Two driven wheels carry a small floor robot over tiles, rugs and 8 mm sills, and this part gives each its grip. The hub's rim is 16 mm wide with a radius of 25.5 mm; in its middle stands a ridge, 2 mm wide and 26.8 in radius, with twelve notches 4 mm wide and 0.9 deep. The axle must run 31.5 mm above the floor, inside an arch of radius 33.5. Each wheel bears up to 7 N and drives with 0.12 N m, or 0.5 N m when it jams; it must not mark floors or creep round on the hub. Yearly need: 200,000.

Axle height fixes the outer radius at 31.5 mm, which leaves 2 mm to the arch and 6 mm of soft material over the rim. I choose a thermoplastic elastomer and mould it straight over the hub. A separate rubber ring would have to be stretched on and could slip.

The ridge stops the tyre from walking sideways, and its notches fill with elastomer to carry torque. A jam gives 0.5 / 0.026 = 19 N, shared by about 22 mm² of notch flank: 0.9 MPa.

On smooth floors grip comes from contact, on a sill from edges. So the tread is nearly flat, with a crown of 0.12 mm, and has two rows of 22 grooves only 1.2 mm deep. The rows are staggered by half a pitch, so one row's land runs beside the other's groove and the wheel rolls quietly. The mould parts between them.

The part in FreeCAD (millimetres):

```python
"""Tyre. Two staggered rows of shallow lugs."""

import math
import FreeCAD as App
import Part
from FreeCAD import Vector

DRAFT = 1
WHEEL_R = 31.5
RIM_R = 25.5
WHEEL_Z0 = 21
WHEEL_W = 16
LUGS = 22
LUG_H = 1.2


def prism(z0, z1, draft=DRAFT):
    """The lug's outline at height z0, drawn to z1; it narrows on the way by the draft."""
    inset = abs(z1 - z0) * math.tan(math.radians(draft))
    slope = (2 - 1.2) / (1 + LUG_H)
    drop = inset * math.hypot(1, slope)

    def outline(x0, x1, y0, y1, z):
        points = [Vector(x0, -y0, z), Vector(x1, -y1, z), Vector(x1, y1, z), Vector(x0, y0, z)]
        return Part.makePolygon(points + points[:1])

    start = outline(-LUG_H, 1, 1.2, 2, z0)
    end = outline(-LUG_H + inset, 1 - inset, 1.2 + slope * inset - drop, 2 - slope * inset - drop, z1)
    return Part.makeLoft([start, end], True, True)


def turned(profile):
    """A profile of (radius, height) revolved about an upright axis."""
    points = [Vector(r, 0, z) for r, z in profile]
    face = Part.Face(Part.makePolygon(points + points[:1]))
    return face.revolve(Vector(0, 0, 0), Vector(0, 0, 1), 360)


def polar(shape, radius, count, start=0):
    """Copies of the shape, evenly spaced on a circle about the Z axis."""
    moved = shape.translated(Vector(radius, 0, 0))
    return [moved.rotated(Vector(0, 0, 0), Vector(0, 0, 1), start + i * 360 / count) for i in range(count)]


WHEEL_Z1 = WHEEL_Z0 + WHEEL_W
WHEEL_MID = WHEEL_Z0 + WHEEL_W / 2


def rim_form():
    """The hub's outside: a ridge and twelve notches in it hold the tyre."""
    rim = turned([(0, WHEEL_Z0), (RIM_R, WHEEL_Z0), (RIM_R + 0.15, WHEEL_MID - 1), (RIM_R + 1.3, WHEEL_MID - 1), (RIM_R + 1.3, WHEEL_MID + 1),
                  (RIM_R + 0.15, WHEEL_MID + 1), (RIM_R, WHEEL_Z1), (0, WHEEL_Z1)])
    notch = Part.makeBox(2, 4, 2, Vector(-1, -2, WHEEL_MID - 1))
    return rim.cut(polar(notch, RIM_R + 1.4, 12))


tyre = turned([(RIM_R - 1, WHEEL_Z0), (WHEEL_R - 0.9, WHEEL_Z0), (WHEEL_R - 0.12, WHEEL_Z0 + 0.8), (WHEEL_R, WHEEL_MID), (WHEEL_R - 0.12, WHEEL_Z1 - 0.8), (WHEEL_R - 0.9, WHEEL_Z1), (RIM_R - 1, WHEEL_Z1)])
for edge, start in ((WHEEL_Z0, 0), (WHEEL_Z1, 180 / LUGS)):
    lug = prism(edge, WHEEL_MID + math.copysign(0.5, edge - WHEEL_MID))
    tyre = tyre.cut(polar(lug, WHEEL_R, LUGS, start))
tyre = tyre.cut(rim_form())

result = tyre.removeSplitter()
Part.show(result)
```
